A robot gripper stands on a round column, and this part ties the column to a laboratory bench. 150 a year.

- Bench: M6 holes on a 100 mm square, screwed from above. The underside must lie flat on the bench.
- Column: 45 mm across, standing at the centre of the square. It has a spigot 15.94 mm across and 1.5 mm long, and four M5 threads at 15 mm radius, on the lines from the centre to the bench holes.
- Load: 100 N sideways, 187 mm above the column's foot, in any direction; 150 N straight down.
- Dry indoor room. It is seen from above and handled.

The bench holes lie 70.7 mm from the centre. A 160 mm disc leaves 6 mm of metal outside each 6.6 mm hole and gives an M6 head a full seat. I mill it from 6061 plate and anodise it.

The column's screws have to come from below, where nothing may stand out, so they are countersunk. An M5 countersink takes 2.9 mm; at 5 mm thick the plate keeps 2.1 mm under the cone. Bending is mild. The knock makes 18.7 N m and tips the column over its far edge, where the bench bears the plate, 70.7 + 22.5 = 93.2 mm from the bench screw that holds it down. That is 18.7 / 0.0932 = about 201 N at a screw 48 mm from the column's near edge. Over a 45 mm width that is 201 × 48 / 187 = 52 MPa.

The 16 mm centre hole goes right through, so it can be bored in the same clamping as the bench holes. It centres the column with 0.06 mm of play. A 0.5 mm chamfer breaks the upper rim.

The model, in FreeCAD:

```python
"""Stand plate."""

import FreeCAD as App
import Part
from FreeCAD import Vector
from math import cos, radians, sin


def polar(radius, angle):
    return radius * cos(radians(angle)), radius * sin(radians(angle))


def ring(radius, count):
    return [polar(radius, 360 * k / count) for k in range(count)]


CLEAR = {5: 5.5, 6: 6.6}
SINK = {5: 11.3}  # countersinks
LEAD_IN = 0.3
PLATE_D, PLATE_T, PLATE_CHAMFER, PLATE_HOLE_R = 160, 5, 0.5, 70.7
FOOT_SPIGOT_D = 16
FOOT_SCREW_R = 15


def drilled(points, d):
    return [Part.makeCylinder(d / 2, PLATE_T, Vector(x, y, 0)) for x, y in points]


def countersunk(points, size):
    """Clearance holes with their countersinks in the underside."""
    depth = (SINK[size] - CLEAR[size]) / 2
    sinks = [Part.makeCone(SINK[size] / 2, CLEAR[size] / 2, depth, Vector(x, y, 0)) for x, y in points]
    return drilled(points, CLEAR[size]) + sinks


def make_stand_plate():
    plate = Part.makeCylinder(PLATE_D / 2, PLATE_T)
    top_rim = [e for e in plate.Edges if abs(e.CenterOfMass.z - PLATE_T) < 1e-6]
    plate = plate.makeChamfer(PLATE_CHAMFER, top_rim)

    tools = drilled(ring(PLATE_HOLE_R, 4), CLEAR[6])
    tools += drilled([(0, 0)], FOOT_SPIGOT_D)
    tools.append(Part.makeCone(FOOT_SPIGOT_D / 2, FOOT_SPIGOT_D / 2 + LEAD_IN, LEAD_IN,
                               Vector(0, 0, PLATE_T - LEAD_IN)))
    tools += countersunk(ring(FOOT_SCREW_R, 4), 5)
    for tool in tools:
        plate = plate.cut(tool)
    return plate.removeSplitter()


result = make_stand_plate()
Part.show(result)
```
